A sheet-steel hose trough runs up the mast of a drill rig and must be held off two bracket arms, one near its top and one near its middle. Measured outward from the arm's flat side, the trough's back spans 45 to 146 mm, and the stay has to lie behind it, where there is 33 mm of room. Trough, hoses and chain weigh about 6 kg together, and the machine jolts at 3 g in any direction on its tracks. Design one stay; two go on each rig, 80 a year, outdoors.

The lower stay is close to the centre of weight and takes nearly all of 6 × 9.81 × 3 = 177 N, acting at the trough's middle 96 mm from the arm. That is 17 N m at the root.

A flat strip 20 mm wide and 6 mm thick is enough. In its weak direction, square to the trough's back, the modulus is 120 mm³ and the stress 142 MPa; along the mast it is 42 MPa. S235 covers that, and it welds to both neighbours.

The strip is 126 mm long. It butts on the arm's side and laps the trough's back by about 80 mm, past its middle, so the weld supports the trough on both sides of its centre of weight. Being flat, it takes only 6 of the 33 mm behind the trough. It is laser cut with no bends or holes, and painted with the mast.

CAD program (CadQuery, mm):

```python
"""Trough stay. y is measured from the mast's middle, so the arm's flat side lies at y = 70; the trough's back lies at x = 0, and z runs up the mast."""

import cadquery as cq

COLUMN = (100, 120, 5)
VALVE_ARM_T = 10
MAST_VALVE_Y = COLUMN[1] / 2 + VALVE_ARM_T
LOOP_Y = 166
CARRIER_T = 6

result = cq.Workplane("XY").box(
    CARRIER_T, LOOP_Y + 30 - MAST_VALVE_Y, 20, centered=(False, False, True)
).translate((0, MAST_VALVE_Y, 0))
```
